- The job: hold the outer end of a suspension arm's pivot pin under a mobile robot's chassis. The inner end sits in a boss on the battery bay.
- Datum: the pivot axis, which runs across the robot, and the boss's end face.
- Pin: 12 mm shoulder. The arm and its end float take the first 69 mm from the boss; the pin's head begins at 75 mm.
- Above: the underside of a 5 mm steel main plate, 80 mm over the axis. It may be cut to suit.
- Ahead: the rear face of a steel bulkhead, 26.5 mm from the axis.
- Lowest point allowed: 18 mm below the axis.
- Worst loads at the pin: 1.3 kN upward, 320 N along the robot, and side pushes from turning.
- Both pin supports must line up after the chassis is welded.
- 800 a year, two per robot.

There are 6 mm between arm and pin head, so I use a 5 mm plate and keep 1 mm free at the head. At 1.3 kN the hole sees 1,300 / (12 x 5) = 22 MPa, so mild steel will do.

The plate stands along the robot, which puts the lengthwise force in its strong direction. It tapers from 66.5 mm wide at the top to a rounded foot 16 mm below the pin. There, 320 N at 80 mm gives only about 7 MPa at the top edge. Side pushes would bend it the thin way, so its straight front edge reaches the bulkhead and is welded to it.

A 24 mm tenon on top drops into a slot in the main plate and places the piece for welding. It is 4 mm high and so ends 1 mm below the plate's upper face. The outline is laser cut. The 12 mm hole is drilled and reamed after welding, in line with the boss, because heat would pull a finished hole out of line.

The model, in FreeCAD:

```python
"""Pivot hanger. Its tenon places it in the main plate for welding.

Drawn about the pivot axis, with -y ahead and z up; x = 0 is the middle of its thickness, 71.5 from the boss's end face.
"""

import FreeCAD as App
import Part
from FreeCAD import Vector

WHEEL_D = 125
AXLE_Y = 38
AXLE_Z = WHEEL_D / 2
ARM_LENGTH = 180
ARM_RISE = 5.5
PIVOT_Y, PIVOT_Z = AXLE_Y - ARM_LENGTH, AXLE_Z + ARM_RISE
PIVOT_D = 12
SHEET = 3
PLATE_Z = 148
PLATE_T = 5
BULKHEAD_Y = 170
HANGER_T = 5
HANGER_TENON = 24

front, top, half = -BULKHEAD_Y + SHEET / 2 - PIVOT_Y, PLATE_Z - PIVOT_Z, HANGER_TENON / 2
tenon = [(half, top), (half, top + PLATE_T - 1, 1), (-half, top + PLATE_T - 1, 1), (-half, top)]

# Corners (y, z) or (y, z, radius)
corners = [(front, top), (front, -16, 5), (16, -16, 14), (40, top), *tenon]
points = [Vector(-HANGER_T / 2, c[0], c[1]) for c in corners]
hanger = Part.Face(Part.makePolygon(points + points[:1])).extrude(Vector(HANGER_T, 0, 0))
for y, z, radius in (c for c in corners if len(c) == 3):
    edges = [e for e in hanger.Edges if e.CenterOfMass.distanceToPoint(Vector(0, y, z)) < 0.01]
    hanger = hanger.makeFillet(radius, edges)

hanger = hanger.cut(Part.makeCylinder(PIVOT_D / 2, 2 * HANGER_T, Vector(-HANGER_T, 0, 0), Vector(1, 0, 0)))

result = hanger
Part.show(result)
```
